Two inductive switches tell a lift drive that it is near either end of its 60 mm stroke. They need a common holder.

Zero is the top of the two chassis pads, midway between their M4 threads, which lie at y=±16. The switches are M12 × 1, 40 long, each held by two nuts 17 across flats and 4 thick. They lie along x and face −x, with their faces 43.5 from the line through the threads. They watch the end of a pin, 18 across, that swings up and down on an 80 mm arm, its centre going from z=24 to z=84, with y=0 at both ends. Each must trip 1.5 before its end of the stroke, and the fitter needs at least 1.5 of adjustment either way.

The only load is vibration and the tug of a cable. 1,500 a year, indoors.

The trip points fix the heights. The pin's edge is 9 mm from its centre, so the switch axes lie at 24 + 1.5 − 9 = 16.5 mm and 84 − 1.5 + 9 = 91.5 mm. Each switch sits in an upright slot 12.3 mm wide with 4 mm of travel, which gives the fitter 2 mm either way.

With so little load, an angle of 2.28 mm S235 sheet will do: laser-cut, bent once and zinc-plated. It is 44 mm wide and 106 high, which leaves 6.35 mm of sheet above the upper slot. The foot is 30 mm long and runs away from the pin, with its two screw holes 19 mm behind the upright's face.

The inside bend radius equals the sheet's thickness, so it ends 4.6 mm up, just under the lower nut's corner at the bottom of its slot.

The part in build123d (millimetres):

```python
"""Limit bracket. Its y and z are the brief's, but x = 0 is the upright's front face, so the M4 threads lie at x = 19."""

import math
from build123d import *

STROKE = 60
LEVER = 80
SHAFT_Y = (-240, 86)
SHAFT_Z = 90
PIN_D = 20
LIFT_ANGLE = math.degrees(math.asin(STROKE / 2 / LEVER))  # of the arm below level, with the lift down
LEVER_REACH = LEVER * math.cos(math.radians(LIFT_ANGLE))
PAD_Z = 36
ARM_PINS = [(y + LEVER_REACH, SHAFT_Z - STROKE / 2) for y in SHAFT_Y]
SENSOR_HOLE = 12.3
LIMIT_X, LIMIT_FOOT, LIMIT_T, LIMIT_SLOT = -108, 30, 2.28, 4
LIMIT_LEAD = 1.5  # each switch trips so far before its end of the stroke, as the edge of a link pin's tip reaches its axis; its slot sets it
LIMIT_Z = [SHAFT_Z + k * (STROKE / 2 - LIMIT_LEAD + PIN_D / 2 - 1) for k in (-1, 1)]
LIMIT_SCREWS = [(LIMIT_X + 19, ARM_PINS[0][0] + k * 16) for k in (1, -1)]
THREADS = {3: (0.5, 3.4), 4: (0.7, 4.5), 5: (0.8, 5.5), 6: (1, 6.6), 8: (1.25, 9), 10: (1.5, 11)}
DOWN = (Align.CENTER, Align.CENTER, Align.MAX)


def at_height(points, z):
    return Locations(*[(x, y, z) for x, y in points])


def bore(d, depth):
    """A hole down from each of the current places."""
    Cylinder(d / 2, depth, align=DOWN, mode=Mode.SUBTRACT)


def outline(points):
    clockwise = sum(a[0] * b[1] - a[1] * b[0] for a, b in zip(points, [*points[1:], points[0]])) < 0
    with BuildSketch() as shape:
        with BuildLine():
            Polyline(*(points[::-1] if clockwise else points), close=True)
        make_face()
    return shape.sketch.face()


def across(x):
    """The plane at x whose own x and y are the part's y and z."""
    return Plane.YZ.offset(x)


def angle_bracket(foot, height, width, t):
    """An upright from x = 0 to the sheet's thickness, on a foot that runs toward +x."""
    with BuildPart() as bracket:
        with BuildSketch(Plane.XZ) as section:
            add(outline([(0, 0), (foot, 0), (foot, t), (t, t), (t, height), (0, height)]))
            fillet(section.vertices().sort_by_distance((t, t, 0))[0], t)
            fillet(section.vertices().sort_by_distance((0, 0, 0))[0], 2 * t)
        extrude(amount=width / 2, both=True)
    return bracket.part


LIMIT_SIZE, LIMIT_HOLES = (LIMIT_FOOT, 106, 44, LIMIT_T), [(0, z - PAD_Z) for z in LIMIT_Z]
LIMIT_FOOT_HOLES = [(x - LIMIT_X, y - ARM_PINS[0][0]) for x, y in LIMIT_SCREWS]

with BuildPart() as bracket:
    add(angle_bracket(*LIMIT_SIZE))
    with BuildSketch(across(0)):
        with Locations(*LIMIT_HOLES):
            SlotCenterToCenter(LIMIT_SLOT, SENSOR_HOLE, rotation=90)
    extrude(amount=LIMIT_T, mode=Mode.SUBTRACT)
    with at_height(LIMIT_FOOT_HOLES, LIMIT_T):
        bore(THREADS[4][1], LIMIT_T)

result = bracket.part
```
